- One of three upright walls of a belt box on a mower deck. It encloses the generator's end and helps to carry the engine plate above.
- Deck top to underside of plate: 74 mm.
- Datum: the generator's axis, u pointing away from the engine, v square to it. The crankshaft is at u = −284 mm.
- Generator pulley: 97 mm diameter. It slides 12 mm either way along u to tension the belt. The engine's pulley is 134 mm.
- The generator's two clamp bolts, at v = ±78 mm, need a spanner from outside the box.
- The corners shared with the neighbouring walls are at (−76, −62) and (−140, 80). The neighbours, of the same 3 mm sheet, stop 3 mm short of them.
- The engine shakes the box 55 times a second; water gets in and must drain. 300 a year.

The wall has to go round a pulley that moves and yet pass inside two bolts. A strip of 3 mm S235, 74 mm high, does this with four folds. Straight legs suit a press brake, and the folds make the thin strip stand stiffly under the engine plate.

Its far leg lies 66 mm from the generator's axis. With the pulley slid fully out, 64.5 − 48.3 − 12 = 4.2 mm remain between pulley and steel. Beside the pulley the wall runs about 62 to 66 mm from the axis, which leaves the clamp bolts outside.

Both ends stop short of the corner shared with the next wall. At (−76, −62) 3 mm is enough: it leaves a slot of about 5 mm, which lets water out and takes up bending errors. At (−140, 80) 3 mm would do neither: the walls meet there at 67 degrees, and their edges would come within 0.8 mm, while half a degree at the last fold moves the end by 1.5 mm. So this end stops 6 mm short of the corner, which opens the slot to 3.4 mm. The strip is welded to deck and plate, so that it carries shear between them.

The part in FreeCAD (millimetres):

```python
"""Generator wall. x and y are the mower's: the generator's axis is at (-255, 40), and u points 153.9 degrees anticlockwise from x. z = 0 is the deck's top."""

import math
import FreeCAD as App
import Part
from FreeCAD import Vector

DECK_T = 3
GUSSET = 6
DECK_Z = 210
ENGINE = (0, -85)
ENGINE_Z = 290
SPINDLES, GENERATOR = [(220, -70), (-220, -240)], (-255, 40)
BELT_ARM = [(-130, -88), (45, -88), (84, -45), (84, 70), (25, 128)]  # the wall's middle line about a spindle, x pointing away from the engine
GENERATOR_ARM, BELT_BOX_REAR = [(36, -62), (66, -28), (66, 28), (36, 62)], (-160, 62)  # likewise about the generator; BELT_BOX_REAR is a corner in the mower's x and y
BELT_BOX_H = ENGINE_Z - GUSSET - DECK_Z
BELT_BOX_DRAIN, SHARP_DRAIN = 3, 6  # the wall's ends stop this far short of their corners; at the last one the walls meet at 67 degrees


def outline(*corners):
    """A polygon; a third number rounds that corner."""
    points = [Vector(c[0], c[1], 0) for c in corners]
    arcs, ends = [], []
    for i, c in enumerate(corners):
        p = points[i]
        if len(c) > 2:
            r = c[2]
            a = (points[i - 1] - p).normalize()
            b = (points[(i + 1) % len(points)] - p).normalize()
            half = a.getAngle(b) / 2
            start, end = p + a * (r / math.tan(half)), p + b * (r / math.tan(half))
            middle = p + (a + b).normalize() * (r / math.sin(half) - r)
            arcs.append(Part.Arc(start, middle, end).toShape())
            ends.append((start, end))
        else:
            arcs.append(None)
            ends.append((p, p))
    edges = []
    for i, arc in enumerate(arcs):
        if arc:
            edges.append(arc)
        edges.append(Part.LineSegment(ends[i][1], ends[(i + 1) % len(ends)][0]).toShape())
    return Part.Face(Part.Wire(edges))


def bent(points, t):
    """Section of sheet t thick along a middle line; the inside radii are t, and 1.5 t in plate."""
    r = t if t < GUSSET else 1.5 * t
    normals = [Vector(-(b - a).y, (b - a).x, 0).normalize() for a, b in zip(points, points[1:])]
    faces = []
    for way in (1, -1):
        corners = []
        for p, n, m in zip(points, [normals[0], *normals], [*normals, normals[-1]]):
            q, turn = p + (n + m) * (way * t / 2 / (1 + n.dot(m))), n.cross(m).z
            corners.append((q.x, q.y) if abs(turn) < 1e-9 else (q.x, q.y, r if turn * way > 0 else r + t))
        faces += corners[::way]
    return outline(*faces)


def polar(r, degrees, about=(0, 0)):
    return about[0] + r * math.cos(math.radians(degrees)), about[1] + r * math.sin(math.radians(degrees))


def bearing_of(target):
    """Direction of a pulley from the crankshaft, in degrees."""
    return math.degrees(math.atan2(target[1] - ENGINE[1], target[0] - ENGINE[0]))


def beside(pulley, u, v):
    """u from a pulley away from the engine, and v toward the side where the belt leaves the engine."""
    return polar(v, bearing_of(pulley) + 90, polar(u, bearing_of(pulley), pulley))


RIGHT_ARM = [beside(SPINDLES[1], *corner) for corner in BELT_ARM]
GENERATOR_WALL = [BELT_BOX_REAR, *(beside(GENERATOR, *corner) for corner in GENERATOR_ARM), RIGHT_ARM[0]]


def belt_wall(corners):
    """Stands on the deck."""
    line = [Vector(x, y, 0) for x, y in corners]
    for end, before, short in ((0, 1, BELT_BOX_DRAIN), (-1, -2, SHARP_DRAIN)):
        line[end] = line[end] + (line[before] - line[end]).normalize() * short
    return bent(line, DECK_T).extrude(Vector(0, 0, BELT_BOX_H))


result = belt_wall(GENERATOR_WALL)
Part.show(result)
```
